A 90 kg machine rolls on a stand with four castors. This cross member lies at the front of the stand's base and again at the back, and holds two castors.

- Datum: middle of its length, on its top face.
- Each castor screws into an upright steel bush, 15.9 mm across and 25 mm long, 168 mm to either side. It seats 25 mm below the datum; its wheel trails by 25 mm.
- Two side rails of 304 tube, 30 mm wide and 25 high, butt on its inner face, centred 175 mm to either side, tops level.
- At the back, two 30 x 25 mm posts stand on it, also at 175 mm.
- Side panels stand on its ends. Their inner faces lie at 190 mm, their outer faces at 202 mm; nothing may pass the outer faces.
- 2 mm caps close its ends.
- If the machine rocks onto two wheels, each takes 45 kg.
- Floors are wet, and rust is not allowed.
- 400 a year.

The castor's trail decides the load. Turned inward, a wheel that takes 45 kg × 9.81 = 441 N stands 7 + 25 = 32 mm inside the side rail's middle and bends the end rail with 14 N m. I use the side rails' section, 30 x 25 x 2 mm tube in 304, which welds to them and resists rust. Even with the bush holes counted as empty, about 760 mm³ of section modulus is left: 14,000 / 760 = 18 MPa.

The tube is sawn to 396 mm. With its caps it reaches 200 mm from the middle, so each side panel has 10 mm to stand on and the rail stays behind the panel's outer face.

Two 16 mm holes pass through both walls, 168 mm from the middle. The bushes enter with 0.1 mm of play and can be welded at top and bottom. A 3 mm vent in the underside lets hot air out while caps and bushes are welded in. The finished frame is passivated.

The model, in CadQuery:

```python
"""Base end rail. Origin in the middle of the section at one sawn end; z runs along the rail, and -y is its underside. The brief's datum lies at (0, 12.5, 198)."""

import cadquery as cq

STAND_W, STAND_H = 30, 25  # tube of the stand
TUBE_R = 3
TUBE_WALL, CAP_T = 2, 2
CASTOR_X = 168
BUSH_D = 16
VENT_D = 3  # lets the air out of a tube that is welded shut
BASE_HALF = 200
SIDES = (-1, 1)


def rounded_bar(width, height, length, radius):
    return (
        cq.Workplane("XY")
        .box(width, height, length, centered=(True, True, False))
        .edges("|Z")
        .fillet(radius)
    )


half = BASE_HALF - CAP_T

tube = rounded_bar(STAND_W, STAND_H, 2 * half, TUBE_R).cut(
    rounded_bar(STAND_W - 2 * TUBE_WALL, STAND_H - 2 * TUBE_WALL, 2 * half, TUBE_R - TUBE_WALL)
)

face = cq.Workplane("XZ", origin=(0, -STAND_H / 2, 0))

result = (
    tube.copyWorkplane(face)
    .pushPoints([(0, half + s * CASTOR_X) for s in SIDES])
    .hole(BUSH_D, STAND_H)
    .copyWorkplane(face)
    .pushPoints([(0, half)])
    .hole(VENT_D, TUBE_WALL)
)
```
